Air at up to 0.6 MPa drives this piston 5 mm each way in a gripper's cylinder, with 754 N forward and 686 N back. Counted from the inner face of the rear cap, an air port enters at 0.7 to 2.2 mm, the 40 mm sealing bore runs from 3.65 to 14.95 and continues at 39.8 mm to 20.95, and a 20 mm boss comes down to 14.95 and must stop the forward stroke. It carries a 40 x 32 x 2.6 mm seal and a 39 x 28 x 3.9 mm magnet ring, and is clamped to a 12 mm stem, whose end stands at 8.45 when back, by an M5 bolt with a head 8.85 mm across and 5 mm high that carries a 7 x 1 mm O-ring, in a groove 1.2 to 2.5 mm from its seat, to keep the two chambers apart, and that may enter an 11 mm pocket 1.5 mm deep in the cap; 2,000 are needed a year, for grease-lubricated use on dry air.

Every surface is round about one axis, so the piston is turned from 6061-T6 bar. Land, grooves and the stem's locating bore are cut in one chucking to stay concentric. Hard anodising protects the land, which runs in the bore without a wear ring.

A nest 21 mm wide and 5 mm deep passes over the boss, so the stroke takes no extra length and the nest's floor is the stop. Below it a 1.5 mm deep bore centres the stem, and 4 mm of metal remain under the bolt's head. The head's O-ring seals in a 9 mm bore, so no air passes along the bolt.

The land is 39.9 mm across and the rims 39 mm, so only the land touches. The seal's groove starts 3.5 mm from the rear, which keeps the seal inside the sealing bore. The magnet's groove is 4 mm wide, ahead of the land.

At the rear only a 22 mm hub comes close to the cap. Outside it the face steps back 2.5 mm, so air from the port gets behind the piston at once.

The part in OpenSCAD (millimetres):

```openscad
// Piston. The rear face lies on z = 0.

$fn = 96;

EDGE = 0.3;     // broken edges
LEAD_IN = 0.5;  // lead-in chamfers
BORE_D = 40;
BOSS_D = 20;
ROD_D = 12;
PISTON_D = BORE_D - 0.1;
PISTON_RIM_D = 39;
PISTON_H = 14.5;
HUB_D = 22;
HUB_H = 2.5;
SEAL_Z = 3.5;
SEAL_GROOVE_D = 32;
SEAL_GROOVE_W = 3.15;
MAGNET_Z = 9.5;
MAGNET_ID = 28;
MAGNET_H = 4;
NEST_D = BOSS_D + 1;
NEST_DEPTH = 5;
PILOT_DEPTH = 1.5;
HEAD_BORE_D = 9;
HEAD_BORE_DEPTH = 4;
BOLT_HOLE = 5.3;

rim = PISTON_RIM_D / 2;
land = PISTON_D / 2;
nest = NEST_D / 2;
pilot = ROD_D / 2;
head = HEAD_BORE_D / 2;
hole = BOLT_HOLE / 2;
nest_z = PISTON_H - NEST_DEPTH;

module profile() {
    difference() {
        // Hub, rims and bearing land; then the nest for the boss, the stem's pilot and the bolt's hole
        polygon([
            [head + LEAD_IN, 0], [HUB_D / 2, 0], [HUB_D / 2 + HUB_H, HUB_H],
            [rim - EDGE, HUB_H], [rim, HUB_H + EDGE],
            [rim, SEAL_Z + SEAL_GROOVE_W], [land, SEAL_Z + SEAL_GROOVE_W],
            [land, MAGNET_Z - LEAD_IN], [rim, MAGNET_Z],
            [rim, PISTON_H - EDGE], [rim - EDGE, PISTON_H],
            [nest + LEAD_IN, PISTON_H], [nest, PISTON_H - LEAD_IN], [nest, nest_z],
            [pilot + EDGE, nest_z], [pilot, nest_z - EDGE],
            [pilot, nest_z - PILOT_DEPTH], [hole, nest_z - PILOT_DEPTH],
            [hole, HEAD_BORE_DEPTH], [head, HEAD_BORE_DEPTH], [head, 2 * LEAD_IN]
        ]);

        // Grooves for the seal and the magnet
        translate([SEAL_GROOVE_D / 2, SEAL_Z])
            square([land, SEAL_GROOVE_W]);
        translate([MAGNET_ID / 2, MAGNET_Z])
            square([land, MAGNET_H]);
    }
}

rotate_extrude()
    profile();
```
